A cable outlet is screwed to a flat on a motor's housing, and the joint must keep out splashes and dust. Design the seal; x runs back from the outlet's front edge and y from its middle line.

The outlet's underside is 23 long and 26 wide, with rear and side walls 1.8 thick. Two round feet, 4.8 across at x = 8.5, y = ±10, stop it 0.8 above the housing. Its screws pass through them into tapped holes that reach the motor's inside, and thread locker seals their threads. A rubber cable grommet stands on the seal from x = 1.2 to 4.6.

These parts stand on the housing itself and need a free way through: a clamp, 3.2 long and 11 wide, centred at x = 6.9, with a moulding stub of up to 0.6 on either long side; and an earth screw's washer, 6 across, at x = 18, y = 7.9. A plug, 3.4 long and 10.2 wide, passes at x = 15.9, y = -3.25, and the earth lug runs from its screw toward the middle. Yearly need: 30,000.

A flat seal between two flat faces is cut from sheet: NBR, 1 mm thick. The feet stop it at 0.8, so it is squeezed by a fifth however hard the screws are turned.

The outline follows the outlet, 23 x 26. Slots open to the sides pass the feet with 0.3 to spare, and those feet also locate the gasket. The screws thus stand outside the gasket, and only the locker on their threads keeps water out there: they must never go in dry.

One opening serves everything inside. Its front part is 11.2 wide and fits round the clamp. Its rear part widens to 22.4 for plug and earth lug, and leaves a land of 1.8 under the outlet's walls. A shallow bulge at the front clears the clamp's stub; at the rear the opening is free anyway, so the clamp may go in either way round.

The front land stays at least 4.7 deep, because the grommet stands on it up to x = 4.6.

The part in OpenSCAD (millimetres):

```openscad
// Power gasket.

$fn = 96;

LEAD = 0.5;  // radius of the opening's corners
OUTLET_W = 26;
OUTLET_WALL = 1.8;
GASKET = 1;
FOOT_R = 2.4;
FOOT_PLAY = 0.3;
POWER_TOOTH_X = 6.9;
CLAMP = [3.2, 11, 3.8];
CLAMP_PLAY = 0.1;
GATE_ROOM = 0.6;  // the gasket clears the clamp's gate, whichever way round it goes in
GATE_ROOM_R = 3;
POWER_L = 23;
POWER_SCREW = [8.5, 10];
POWER_ROOM_X = 13.4;

// Two slots, round about an outlet's screws and open to its sides.
module side_slots(screw, radius) {
    for (side = [-1, 1])
        hull()
            for (y = [0, 6])
                translate([screw[0], side * (screw[1] + y)])
                    circle(radius);
}

module gasket_blank(length, screw) {
    difference() {
        translate([length / 2, 0])
            offset(1)
                square([length - 2, OUTLET_W - 2], center = true);
        side_slots(screw, FOOT_R + FOOT_PLAY);
    }
}

// for the cord clamp, the plug and the earth lug
module opening() {
    clamp_w = CLAMP[1] + 2 * CLAMP_PLAY;
    room_w = OUTLET_W - 2 * OUTLET_WALL;

    // round the inner corners, after the outer ones
    offset(-LEAD) offset(delta = LEAD)
        offset(LEAD) offset(delta = -LEAD)
            union() {
                translate([POWER_TOOTH_X - CLAMP[0] / 2 - CLAMP_PLAY, -clamp_w / 2])
                    square([POWER_L / 2, clamp_w]);
                translate([POWER_ROOM_X, -room_w / 2])
                    square([POWER_L - OUTLET_WALL - POWER_ROOM_X, room_w]);
                translate([POWER_TOOTH_X - CLAMP[0] / 2 - GATE_ROOM + GATE_ROOM_R, 0])
                    circle(GATE_ROOM_R);
            }
}

module gasket() {
    linear_extrude(GASKET)
        difference() {
            gasket_blank(POWER_L, POWER_SCREW);
            opening();
        }
}

gasket();
```
